House a frameless motor of 0.75 N m (1.5 N m peak) on the back of a gearbox, in the sea at 5 bar. The gearbox face has a 70 mm pilot 2 mm high, a face O-ring of 87 mm mean diameter, and four M4 threads on a 48.5 mm radius. Midway between two of the threads it has a port for leads, 28 mm long across the radius and 17 mm wide, with its middle at 32 mm radius. The can's flange must pass a 109 mm hole in the frame. Inside go, from the mouth, the stator (70 mm outside, 10 mm stack, its inner end at 23 mm), a 10 x 22 x 6 mm rotor bearing at 30 mm, then a 56 x 32 mm brake on three M3 screws at 24 mm radius and a 9 mm encoder. Three thin leads, of the brake, the encoder and a leak probe, run from the brake end to the mouth. The far end must open for service. Forty a year.

Rotor and stator share a small air gap, so one chucking should make everything that centres them. I turn the can from 6061-T6, which also carries the motor's heat to the sea. A single 70.05 mm bore takes both the gearbox pilot and the stator, and the bearing's seat is cut with it.

An 8 mm web at 30 mm depth holds the bearing and the brake's threads, and parts motor from brake. The bearing seat is 0.4 mm deeper than the bearing, so the shaft can grow.

The body is 88 mm across and 86 mm long. Pressure hardly matters: in the 2.5 mm wall round the cap's seal it gives 0.5 x 44 / 2.5 = 9 MPa. The 107 mm flange covers the O-ring and the screws. Three 4 mm holes in the thick wall take the leads past the stator. The far end has an M82 x 1.5 thread for a screwed cap, then a smooth 83 mm bore with a 20 degree lead-in, so the cap's O-ring is not cut.

The model, in CadQuery:

```python
"""Motor can."""

import math
import cadquery as cq


def polar(centre, radius, angle):
    return centre[0] + radius * math.cos(math.radians(angle)), centre[1] + radius * math.sin(math.radians(angle))


CLEAR = {3: 3.4, 4: 4.5, 5: 5.5, 6: 6.6, 8: 9, 10: 11}
SMALL_BEARING = (10, 22, 6)  # 6900
FINE = 1.5  # pitch of the cap's thread
RING_LEAD, RING_LEAD_ANGLE = 2.7, 20  # ISO 3601-2: the cone through which an O-ring enters its bore
RING_MOUTH = round(2 * RING_LEAD * math.tan(math.radians(RING_LEAD_ANGLE)), 1)
LEAD_IN = 0.5
END_FLOAT = 0.4  # spare depth of the rotor bearing's seat
STATOR_D = 70
CAN_D = 88
CAN_L = 86
CAN_FLANGE_D = 107
CAN_FLANGE = 6
STATOR_SEAT, WEB_FROM, WEB_TO = 23, 30, 38
CAN_THREAD, CAN_THREAD_FROM, CAN_LAND_D, CAN_LAND = 82, 67, 83, 9
CAN_BOLT_R, CAN_BOLT_ANGLES = 48.5, (45, 135, 225, 315)
WIRE_R = 38
WIRE_ANGLES = (-9, 0, 9)
BRAKE_BOLT_R = 24
BRAKE_ANGLES = (60, 180, 300)


def drills(d, z, depth, points):
    """Cylinders that stand at points (x, y), from height z up."""
    return cq.Workplane("XY", origin=(0, 0, z)).pushPoints(points).circle(d / 2).extrude(depth)


def ring_lead(d, z):
    """The cone at the mouth of an O-ring's bore; the mouth is at z and looks up."""
    return cq.Workplane(obj=cq.Solid.makeCone(d / 2, (d + RING_MOUTH) / 2, RING_LEAD, pnt=cq.Vector(0, 0, z - RING_LEAD)))


def stepped(start, outside, inside, edge=LEAD_IN):
    """Half the section of a turned piece from z = start: steps of (diameter, z at which it ends), corners chamfered."""
    def stairs(steps):
        return [(d / 2, z) for (d, end), begin in zip(steps, (start, *(e for _, e in steps))) for z in (begin, end)]

    corners = [cq.Vector(*p, 0) for p in stairs(outside) + stairs(inside)[::-1]]
    points = []
    for before, here, after in zip(corners[-1:] + corners, corners, corners[1:] + corners[:1]):
        a, b = here - before, after - here
        if here.x and a.cross(b).z > 0 and min(a.Length, b.Length) > 2 * edge - 0.01:
            points += [here - a.normalized() * edge, here + b.normalized() * edge]
        else:
            points.append(here)
    return cq.Workplane("XZ").polyline([(p.x, p.y) for p in points]).close()


JOURNAL = SMALL_BEARING[2]

can = stepped(0, ((CAN_FLANGE_D, CAN_FLANGE), (CAN_D, CAN_L)),
              ((STATOR_D + 0.05, STATOR_SEAT), (STATOR_D - 2, WEB_FROM), (SMALL_BEARING[1], WEB_FROM + JOURNAL + END_FLOAT), (SMALL_BEARING[1] - 4, WEB_TO),
               (CAN_THREAD - FINE, CAN_THREAD_FROM), (CAN_THREAD, CAN_L - CAN_LAND), (CAN_LAND_D, CAN_L))).revolve(360, (0, 0, 0), (0, 1, 0))
can = can.cut(ring_lead(CAN_LAND_D, CAN_L))
can = can.cut(drills(CLEAR[4], 0, CAN_FLANGE, [polar((0, 0), CAN_BOLT_R, a) for a in CAN_BOLT_ANGLES]))
# the leads of brake, encoder and probe pass the stator here
can = can.cut(drills(4, 0, WEB_TO, [polar((0, 0), WIRE_R, a) for a in WIRE_ANGLES]))
can = can.cut(drills(3, WEB_FROM, WEB_TO - WEB_FROM, [polar((0, 0), BRAKE_BOLT_R, a) for a in BRAKE_ANGLES]))

result = can
```
